- Carries one driven wheel of a 75 kg floor-cleaning robot and turns it from a gearmotor. 4,000 a year.
- Datum: outer face of the frame plate; distances in mm outward along the axis.
- Motor shaft: 12 mm, ends at 19.5, with a 4 x 4 x 16 key from 1.5 to 17.5. The shaft must not rattle or slide in the joint.
- Bearings: two 6001 (12 x 28 x 8) at 26 to 34 and 42 to 50, with a loose spacer between them.
- Housing: 29 mm bore round the inner end; a 7 mm access hole in its side at 10.
- Lip seal for a 12 mm shaft at 51 to 58.
- Wheel hub: 12.05 mm bore from 59 to 77, with a slot for a 4 mm cross pin at 61.5. It must also be held endways.
- Loads: 370 N across the axis at 67; torque 15 N m peak.
- Wet floors with detergent.

The bearings and the seal fix a 12 mm journal, so I check that first. At the outer bearing, 370 N x 21 mm = 7.8 N m gives 46 MPa in bending. At the cross-pin hole, 15 N m gives about 62 MPa in shear. Stainless 303 carries both, resists detergent and turns well.

The inner end swells to a 24 mm collar. That leaves 4.2 mm of wall outside the keyway and still clears the 29 mm bore. A 16 mm shoulder at 26 seats the first inner ring. The journal is 0.01 mm over size for a light press.

The socket is blind, so the broached keyway runs out into a 5 mm cross hole. An M6 set screw at 10, reached through the housing's hole, clamps the motor shaft. The outer end stops at 76.7, just short of the hub's face, so that a washer on an M5 screw clamps the hub and not the axle.

CAD program (CadQuery, mm):

```python
"""Axle."""

import cadquery as cq

PITCH = {3: 0.5, 4: 0.7, 5: 0.8, 6: 1, 8: 1.25}
SEAT_TIGHT = 0.005
MOTOR_SHAFT = 12
KEY_W = 4
KEY_DEPTHS = (2.5, 1.8)
AXLE_D = 12
AXLE_L = 76.7
AXLE_COLLAR = 26
COLLAR_D = 24
AXLE_SET = 10
AXLE_PIN = 61.5

AXLE = [(5.5, AXLE_L), (AXLE_D / 2 + SEAT_TIGHT, AXLE_L - 1), (AXLE_D / 2 + SEAT_TIGHT, AXLE_COLLAR), (8, AXLE_COLLAR), (8, AXLE_COLLAR - 1), (COLLAR_D / 2, AXLE_COLLAR - 4), (COLLAR_D / 2, 1.5), (COLLAR_D / 2 - 0.5, 1)]  # k6
AXLE_SOCKET, KEY_RELIEF, END_THREAD = 19.5, (18.5, 5), (10, 12.5)  # depth; z and size of the hole that the keyway runs out into; the M5 end threads: tapped, drilled


def end_thread(d=5, depths=END_THREAD):
    """A blind tapped hole with its drill's point."""
    core, (tapped, drilled) = (d - PITCH[d]) / 2, depths
    return (
        cq.Workplane("XZ", origin=(0, 0, AXLE_L))
        .polyline([(0, 0), (d / 2, 0), (d / 2, -tapped), (core, -tapped), (core, -drilled), (0, -drilled - 0.6 * core)])
        .close()
        .revolve(360, (0, 0), (0, 1))
    )


axle = (
    cq.Workplane("XZ")
    .polyline([(0, AXLE_L), *AXLE, (MOTOR_SHAFT / 2 + 0.4, 1), (MOTOR_SHAFT / 2, 1.4), (MOTOR_SHAFT / 2, AXLE_SOCKET + 1), (0, AXLE_SOCKET + 4.5)])
    .close()
    .revolve(360, (0, 0), (0, 1))
)

keyway = cq.Workplane("XY").box(MOTOR_SHAFT / 2 + KEY_DEPTHS[1], KEY_W, KEY_RELIEF[0], centered=(False, True, False))
key_relief = cq.Workplane("YZ", origin=(0, 0, KEY_RELIEF[0])).circle(KEY_RELIEF[1] / 2).extrude(COLLAR_D)
set_hole = cq.Workplane("XZ", origin=(0, 0, AXLE_SET)).circle(6 / 2).extrude(-COLLAR_D)
pin_hole = cq.Workplane("YZ", origin=(0, 0, AXLE_PIN)).circle(4 / 2).extrude(8, both=True)

result = (
    axle
    .cut(keyway)
    .cut(key_relief)
    .cut(end_thread())
    .cut(set_hole)
    .cut(pin_hole)
)
```
